- Job: on a welding robot's turret, shield the cables that rise out of the swivel's bore from spatter and knocks from the front.
- Datum: the swivel axis, with y pointing out towards the shield, x along it, and z = 0 on the machined seat.
- Seat: flat from x = -67 to 73 and y = 126 to 164, with M6 threads at (-54, 149) and (60, 149).
- Cables: a bundle about 35 mm thick, its middle about 51 mm above the seat. It leaves past the shield's left end; stay right of x = -75.
- Above: the robot's arm turns there. Near y = 130 its hub comes down to z = 61 at x = 70, with the arm fully forward, and to about 88 at x = 0. Further out it comes lower: to 52 at x = 70, y = 158.
- Load: only knocks. 400 a year.

The shield has to stand up from a flat seat, so one sheet with one fold does the job: laser-cut 3 mm mild steel, bent on the brake and painted. Steel stands spatter better than plastic, and at 400 a year no tool is needed.

The upright stands at y = 128, and its foot runs 30 mm outwards, away from the cables. Both screws can then be reached from the front. They pass through 6.6 mm holes.

The sheet is 134 mm wide. On the cable side it rises 71 mm, just over the bundle's top at 51 + 17.5 = 68.5 mm. Carried level to the right end, that height would run 10 mm into the turning hub. The top edge therefore slopes down to 44 mm there, which leaves 17. The upper corners are rounded, since hands reach past them. The bend has a 3 mm inside radius, equal to the sheet.

The model, in FreeCAD:

```python
"""Cable shield. The swivel axis is at x = y = 0; the seat is at z = 341, not at 0 as in the brief."""

import FreeCAD as App
import Part
from FreeCAD import Vector

CLEARANCE = {3: 3.4, 4: 4.5, 5: 5.5, 6: 6.6, 8: 9, 10: 11, 12: 13.5, 16: 17.5, 20: 22}


def grid(us, vs):
    return [(u, v) for u in us for v in vs]


def rounded(corners, across):
    """The outline of a polygon whose corners (u, v, radius) are rounded."""
    points = [across * u + Vector(0, 0, v) for u, v, r in corners]
    arcs = []
    for before, corner, after, (u, v, r) in zip(points[-1:] + points, points, points[1:] + points, corners):
        back, on = (before - corner).normalize(), (after - corner).normalize()
        centre = corner + (back + on) * (r / on.cross(back).Length)
        reach = (centre - corner).dot(back)
        middle = centre - (back + on).normalize() * r
        arcs.append((corner + back * reach, middle, corner + on * reach))
    edges = []
    for (start, middle, end), following, (u, v, r) in zip(arcs, arcs[1:] + arcs, corners):
        if r:
            edges.append(Part.Arc(start, middle, end).toShape())
        edges.append(Part.LineSegment(end, following[0]).toShape())
    return Part.Face(Part.Wire(edges))


GUARD_SEAT = 341
GUARD_SHEET = 3
GUARD_TOP = 580
SHIELD_SIDE, SHIELD_FOOT = 128, 158  # in front of the cables that leave the swivel
SHIELD_CORNERS = [(70, 385, 8), (0, 412, 20), (-64, 412, 8)]
SHIELD_BOLTS = grid((-54, 60), (149,))

corners = SHIELD_CORNERS
side = SHIELD_SIDE
toe = SHIELD_FOOT
bolts = SHIELD_BOLTS

inside, foot = side + GUARD_SHEET, GUARD_SEAT + GUARD_SHEET
section = rounded([(side, GUARD_SEAT, 2 * GUARD_SHEET), (toe, GUARD_SEAT, 0), (toe, foot, 0),
                   (inside, foot, GUARD_SHEET), (inside, GUARD_TOP, 0), (side, GUARD_TOP, 0)], Vector(0, 1, 0))
section.translate(Vector(-300, 0, 0))
part = section.extrude(Vector(600, 0, 0))

root = [(corners[k][0], GUARD_SEAT, 0) for k in (-1, 0)]
part = part.common(rounded(root + corners, Vector(1, 0, 0)).extrude(Vector(0, toe, 0)))

for u, v in bolts:
    part = part.cut(Part.makeCylinder(CLEARANCE[6] / 2, GUARD_SHEET, Vector(u, v, GUARD_SEAT)))

result = part
Part.show(result)
```
